The free end of a vacuum gauge's sensing tube has to be closed, and this part closes it. It also gives a seat to the bracket that passes the tube's movement on.

The tube is phosphor bronze, a flat oval of 16 x 4.6 mm outside with a 0.15 mm wall, straight over its last 3 mm. The bracket is a flat brass strip 6 mm wide that lies along the oval's long side. Its underside must sit 0.9 mm beyond the tube's end, square to the tube.

Inside there is vacuum down to 1 mbar and outside there is atmosphere, so about 7 N presses the part onto the tube. If the pointer is held fast, the bracket adds up to 3.2 N, acting 14 mm in front of the tube's middle. The joint must stay vacuum tight from -50 to +60 °C, for 20,000 gauges a year. The part rides on the moving end, so keep it light.

A plug inside a 0.15 mm wall would be hard to fit without bulging it, so this is a cap that goes over the outside. It is drawn from 0.3 mm brass, which stretches well and takes soft solder.

The inside is 16.2 x 4.8 mm. That leaves 0.1 mm all round, a gap that solder is drawn into. The skirt laps 2.5 mm over the tube, within its straight 3 mm. Air pressure pushes the cap on, so vacuum does not pull at the solder.

The top bridges 4.8 mm. Treated as a strip held at both edges, it sees 0.5 × 0.1 × (4.8 / 0.3)² = 13 MPa, which is little for brass.

The edge has a radius of 0.9 mm outside and 0.6 mm inside, two thicknesses, so the metal flows over the punch without tearing. A flat of 15 x 3.6 mm remains for the bracket, and the solder can fill the groove along the rounded edge.

CAD program (build123d, mm):

```python
"""Tube cap."""

from build123d import *

SOLDER_GAP = 0.1
TUBE_W = 16
TUBE_H = 4.6
TUBE_CAP_T = 0.3
TUBE_CAP_LAP = 2.5
TUBE_CAP_TOP = 0.9


def tube_cap_form(inset):
    """The cap over the tube's free end as a solid, from outside (0) or inside (TUBE_CAP_T)."""
    wall = SOLDER_GAP + TUBE_CAP_T - inset
    with BuildPart() as form:
        with BuildSketch(Plane.XY.offset(-TUBE_CAP_LAP)):
            SlotOverall(TUBE_W + 2 * wall, TUBE_H + 2 * wall)
        extrude(amount=TUBE_CAP_LAP + TUBE_CAP_TOP - inset)
        fillet(form.edges().group_by(Axis.Z)[-1], TUBE_CAP_TOP - inset)
    return form.part


with BuildPart() as cap:
    add(tube_cap_form(0))
    add(tube_cap_form(TUBE_CAP_T), mode=Mode.SUBTRACT)

result = cap.part
```
